Rear end plate of a servo motor; it holds the rear bearing and carries the encoder. Datum: its joint with the motor body, positive rearward; x points to the lead side, y a quarter turn anticlockwise from it as seen from the body.

- Body: 40 H7 register, 2.2 deep; four M3 screws at radius 30, at 32°, 148°, 212° and 328°.
- Bearing: 28 x 8, from -1.5 to 6.5, free to slide; a spring needs 1.4 mm behind it. Load 215 N across. A 14 mm hub turns on the shaft end, from 7.5 rearward.
- Encoder carrier: seats at 6, bore 34.05; M2.5 screws at (0, ±21.5). Space ends at 12.
- Cover: rim at 5.3 on a 1 mm gasket squeezed to 0.8; stops at 6 inside a 53.6 bore; M3 at (±15.6, ±25.8), M2.5 at (40.5, ±14).
- Power outlet: M2.5 at (35, ±15), outside edge 45.5 from the axis.
- M3 earth screw at (39.8, -5).
- 50,000 yearly.

Many screws, one accurate bore and 50,000 a year point to a die casting in A380, turned on both sides and tapped. It is painted with its fits and joint faces masked, so they stay conductive.

The plate is 4.5 mm thick, which puts its rear face 0.8 mm from the cover's rim: the gasket's squeezed height. A 53.2 mm platform rises to 6 mm, centres the cover and takes four of its stops. A 34 mm boss, 4 mm higher, pilots the encoder carrier.

The bearing bore is 28.01 mm, so the outer ring can slide. It runs on to 7.9 mm to house the spring. The 2.1 mm floor behind has a 16 mm passage for the turning hub. A 2 mm spigot centres the bracket in the body.

On the lead side a 38 mm wide ear carries the outlet, the earth screw and the cover's outer screws. Four cored pockets, 3 mm deep, lighten the front face.

The part in CadQuery (millimetres):

```python
"""Rear bracket.

Z = 0 is the motor's mounting face and Z points forward: the joint with the body lies at Z = -55, and a place p mm behind it at -55 - p.
X and Y are those of the brief.
"""

import math
import cadquery as cq

BAND_SECTION = (29.8, 19.2, 21.1)
EDGE_R = 1  # along the flats
ROOT_R = 3  # in the corner recesses
LEAD_IN = 0.4  # chamfer of bore, spigot, platform and boss
CAST_DRAFT = 1.5
CORE_DRAFT = 4
REGISTER_D = 40  # H7 at both ends of the body
SPIGOT_D = REGISTER_D - 0.02
POCKET_RADII = (21, 26.2)  # cored between the ribs
BODY_REAR = -55
BAND_REAR = -59.5
TIE_R, TIE_ANGLES = 30, (32, 148, 212, 328)
COVER_SCREW_AT = (15.6, 25.8)
BEARING_6001 = (12, 28, 8, 17.1)
REAR_BEARING_Z = -61.5
WAVE_GAP = 1.4
REAR_SPIGOT_END = -53
REAR_BORE_D = BEARING_6001[1] + 0.01  # H7: the outer ring slides
WAVE_SEAT = REAR_BEARING_Z - WAVE_GAP
PLATFORM_D = 53.2
PLATFORM_Z = -61
REAR_BOSS_D, REAR_BOSS_END = 34, -65  # centres the optical carrier
SHAFT_PASSAGE = 16
BRACKET_RIB, BRACKET_POCKET_DEPTH = 8, 3
EAR_TOP, EAR_R = 45.5, 4  # carries the power outlet and the earth lug
EARTH_AT = (39.8, -5)  # its hole opens inside the gasket
CARRIER_SCREW_Y = 21.5
BOX_SCREW_AT = (40.5, 14)
OUTLET_SCREW_AT = (35, 15)


def polar(r, degrees):
    return r * math.cos(math.radians(degrees)), r * math.sin(math.radians(degrees))


def four(x, y):
    return [(x, y), (-x, y), (-x, -y), (x, -y)]


def pair(x, y):
    return [(x, y), (x, -y)]


TIE_HOLES = [polar(TIE_R, angle) for angle in TIE_ANGLES]
COVER_HOLES = four(*COVER_SCREW_AT)
CARRIER_HOLES = pair(0, CARRIER_SCREW_Y)
OUTLET_HOLES = pair(*OUTLET_SCREW_AT)
BOX_HOLES = pair(*BOX_SCREW_AT)


def turned(points):
    """Half section (radius, z), revolved about Z."""
    return cq.Workplane("XZ").polyline(points).close().revolve(360, (0, 0, 0), (0, 1, 0))


def frame_section():
    """A square with recessed corners and a lug on the lead side."""
    flat, half, root = BAND_SECTION
    corner = [(flat, half), (root, root), (half, flat)]
    points = corner + [(-y, x) for x, y in corner] + [(-x, -y) for x, y in corner] + [(y, -x) for x, y in corner]
    radii = [EDGE_R, ROOT_R, EDGE_R] * 4
    # a lug as wide as the flat runs on from its edges
    points = [(EAR_TOP, half)] + points + [(EAR_TOP, -half)]
    radii = [EAR_R, ROOT_R] + radii[1:-1] + [ROOT_R, EAR_R]
    outline = cq.Sketch().polygon(points + points[:1])
    for (x, y), radius in zip(points, radii):
        outline = outline.reset().vertices(cq.selectors.NearestToPointSelector((x, y, 0))).fillet(radius)
    return outline.reset()


def drafted(section, start, end, angle):
    """A section drawn from one level down to another, narrowing on its way."""
    base = cq.Plane(origin=(0, 0, start), xDir=(1, 0, 0), normal=(0, 0, -1))
    return cq.Workplane(base).placeSketch(section).extrude(start - end, taper=angle)


def cored_pockets(rib, face, floor):
    """Ring-shaped pockets between radial ribs, from just outside a face down to a rounded floor."""
    across = 3 * POCKET_RADII[1]
    section = (
        cq.Sketch()
        .circle(POCKET_RADII[1])
        .circle(POCKET_RADII[0], mode="s")
        .rect(across, rib, mode="s")
        .rect(rib, across, mode="s")
        .reset()
        .vertices()
        .fillet(2)
        .reset()
    )
    return drafted(section, face + 1, floor, CORE_DRAFT).faces("<Z").edges().fillet(1)


# The band with its ear and cored pockets
bracket = drafted(frame_section(), BODY_REAR, BAND_REAR, CAST_DRAFT).cut(
    cored_pockets(BRACKET_RIB, BODY_REAR, BODY_REAR - BRACKET_POCKET_DEPTH)
)

spigot = turned([
    (0, BODY_REAR), (SPIGOT_D / 2, BODY_REAR), (SPIGOT_D / 2, REAR_SPIGOT_END - LEAD_IN),
    (SPIGOT_D / 2 - LEAD_IN, REAR_SPIGOT_END), (0, REAR_SPIGOT_END),
])
platform = turned([
    (0, BAND_REAR), (PLATFORM_D / 2, BAND_REAR), (PLATFORM_D / 2, PLATFORM_Z + LEAD_IN), (PLATFORM_D / 2 - LEAD_IN, PLATFORM_Z),
    (REAR_BOSS_D / 2, PLATFORM_Z), (REAR_BOSS_D / 2, REAR_BOSS_END + LEAD_IN), (REAR_BOSS_D / 2 - LEAD_IN, REAR_BOSS_END),
    (0, REAR_BOSS_END),
])
bore = turned([
    (0, REAR_SPIGOT_END), (REAR_BORE_D / 2 + LEAD_IN, REAR_SPIGOT_END), (REAR_BORE_D / 2, REAR_SPIGOT_END - LEAD_IN),
    (REAR_BORE_D / 2, WAVE_SEAT), (SHAFT_PASSAGE / 2, WAVE_SEAT), (SHAFT_PASSAGE / 2, REAR_BOSS_END), (0, REAR_BOSS_END),
])
bracket = bracket.union(spigot).union(platform).cut(bore)

front = cq.Workplane("XY", origin=(0, 0, REAR_SPIGOT_END))
bracket = bracket.copyWorkplane(front).pushPoints(TIE_HOLES + COVER_HOLES + [EARTH_AT]).hole(3)  # M3
bracket = bracket.copyWorkplane(front).pushPoints(CARRIER_HOLES + OUTLET_HOLES + BOX_HOLES).hole(2.5)  # M2.5

result = bracket
```
